A small turret runs on two 10 × 19 × 5 mm ball bearings in one 18.99 mm bore. Their inner rings are clamped on a fixed axle against a spacer 3.00 mm long and 12.5 mm across. We need the piece that parts the two outer rings and turns with them.

Each outer ring can float about 0.02 mm either way along the axle. That play must go, because the turret positions optics, but a motor of 0.08 N m still has to turn it through its gears. The piece must touch neither the inner rings nor the spacer. The air is dry and indoors, and the bearings are never opened again. 160 a year.

The length does the work. The inner rings stand 3.00 mm apart. Taking up 0.02 mm at each bearing needs 3.04, and I add 0.02 for a light preload: 3.06 mm. Both faces must be parallel, so they are cut in one lathe set-up where possible.

The outside is 18.9 mm, which drops into the 18.99 bore without a press. The 16 mm bore leaves a wall of 1.45 mm on the outer rings and 1.75 mm of air round the spacer.

Stainless 303 turns well from bar and won't rust where nobody can look. Tumbling takes off the burrs, which on a piece this short would spoil the preload, and passivation finishes it.

CAD program (build123d, mm):

```python
"""Preload ring."""

from functools import cache
from build123d import *

ADD = Mode.ADD
HERE = Location()
BEARINGS = {"608": (8, 22, 7), "624": (4, 13, 5), "6800": (10, 19, 5)}
AXLE_SPACER = 3
PRELOAD = 0.06  # the ring between the bearings' outer rings is so much longer than the spacer between the inner ones


def shape(points):
    """A flat outline through corners (u, v) or (u, v, radius)."""
    with BuildSketch() as sketch:
        with BuildLine():
            Polyline(*[p[:2] for p in points], close=True)
        make_face()
        for u, v, radius in (p for p in points if len(p) == 3 and p[2]):
            fillet(sketch.vertices().sort_by_distance((u, v, 0))[0], radius)
    return sketch.sketch


def corners(us, vs, radius=0):
    return [(us[0], vs[0], radius), (us[1], vs[0], radius), (us[1], vs[1], radius), (us[0], vs[1], radius)]


def turned(profile, mode=ADD, places=(HERE,)):
    """A half section of corners (radius, z), revolved about z at each place."""
    with BuildPart() as body:
        revolve(Plane.XZ.location * shape(profile), Axis.Z)
    with Locations(*places):
        add(body.part, mode=mode)


@cache
def make_tube(d, inside, span):
    """A plain round part with an outside diameter, an inside diameter and a span along z."""
    with BuildPart() as tube:
        turned(corners((inside / 2, d / 2), span))
    return tube.part


result = make_tube(BEARINGS['6800'][1] - 0.1, 16, (-PRELOAD / 2, AXLE_SPACER + PRELOAD / 2))
```
